- The roof of an underwater grab's head lifts off for service. This bar is one long side of its eaves.
- Datum: middle of the bar's outer face. That face is 1,200 mm long.
- At each end it joins a corner bar of 60 x 60 mm section at 135°.
- Below: two posts with M12 threads in their tops, at ±500 mm, 32 mm in from the outer face. Their screws must go in from above.
- Above: two roof rafters, 80 mm wide, stand at ±560 mm.
- It carries the roof's edge and takes knocks. The hoisting load goes elsewhere.
- It floods to 1,000 m and must drain on deck.
- Quantity: 12 a year.

Nothing threads into this bar and it bears no hoisting load, so S355 tube with a 4 mm wall is enough. The section is 60 x 60 mm, to match the corner bars. It is sawn with 22.5° mitres and drilled in a jig.

The posts are screwed from above through the tube. A 22 mm hole in the upper wall passes the 18 mm head of an M12 cap screw. A 13.5 mm hole in the lower wall lets the head bear there. The screw then clamps one wall to the post and can't crush the tube. The upper hole ends at 511 mm and the rafter starts at 520 mm, so the key has access once the roof panel is off.

One 12 mm drain in the floor and one vent high in the inner wall, both at the middle, let water through and serve for waxing the inside.

The part in FreeCAD (millimetres):

```python
"""Top side bar. Its origin lies in the middle of the section, 30 mm in from the brief's datum; the outer face looks to +Y, and z points up."""

import math
import FreeCAD as App
import Part
from FreeCAD import Vector

CLEAR = {4: 4.5, 5: 5.5, 6: 6.6, 8: 9, 10: 11, 12: 13.5, 16: 17.5}
FLOOD = 12  # every tube has a drain at its lowest point and a vent at its top, through which it is waxed inside after painting
CROWN_Y = 600  # the roof's flat top; the head's cut corners begin here too
RING_W, TUBE_R = 60, 8
THIN_WALL = 4  # of the posts and the roof bars that have no threads
TOP_RING_H = 60
POST_Y = 500
POST_IN = 32
MITRE = 22.5
UP, DOWN = Vector(0, 0, 1), Vector(0, 0, -1)


def rounded_bar(length, w, h, r):
    """A solid bar along X, centred on the origin, with its long edges rounded."""
    box = Part.makeBox(length, w, h, Vector(-length / 2, -w / 2, -h / 2))
    return box.makeFillet(r, [e for e in box.Edges if e.BoundBox.XLength > length / 2])


def flood_holes(*places):
    """In a level bar: drains in its floor, and vents at the top of its inner wall."""
    vent = (TOP_RING_H - FLOOD) / 2 - TUBE_R - 1
    holes = []
    for x in places:
        holes.append(Part.makeCylinder(FLOOD / 2, THIN_WALL, Vector(x, 0, -TOP_RING_H / 2), UP))
        holes.append(Part.makeCylinder(FLOOD / 2, THIN_WALL, Vector(x, -RING_W / 2, vent), Vector(0, 1, 0)))
    return holes


def post_screw_holes(*places):
    """The screw bears on the lower wall, and the key goes in through the upper one."""
    y = RING_W / 2 - POST_IN
    holes = []
    for x in places:
        holes.append(Part.makeCylinder(22 / 2, THIN_WALL, Vector(x, y, TOP_RING_H / 2), DOWN))
        holes.append(Part.makeCylinder(CLEAR[12] / 2, THIN_WALL, Vector(x, y, -TOP_RING_H / 2), UP))
    return holes


slope = math.tan(math.radians(MITRE))
length = 2 * CROWN_Y - RING_W * slope  # along the middle of the section
holes = post_screw_holes(-POST_Y, POST_Y) + flood_holes(0)

stock = length + 4 * RING_W
tube = rounded_bar(stock, RING_W, TOP_RING_H, TUBE_R).cut(
    rounded_bar(stock, RING_W - 2 * THIN_WALL, TOP_RING_H - 2 * THIN_WALL, TUBE_R - THIN_WALL)
)

# The mitred ends, longest at the outer face
inner_x = length / 2 - RING_W * slope
outer_x = length / 2 + RING_W * slope
outline = Part.makePolygon([
    Vector(-inner_x, -RING_W, -TOP_RING_H),
    Vector(inner_x, -RING_W, -TOP_RING_H),
    Vector(outer_x, RING_W, -TOP_RING_H),
    Vector(-outer_x, RING_W, -TOP_RING_H),
    Vector(-inner_x, -RING_W, -TOP_RING_H),
])
tube = tube.common(Part.Face(outline).extrude(Vector(0, 0, 2 * TOP_RING_H)))

result = tube.cut(holes)
Part.show(result)
```
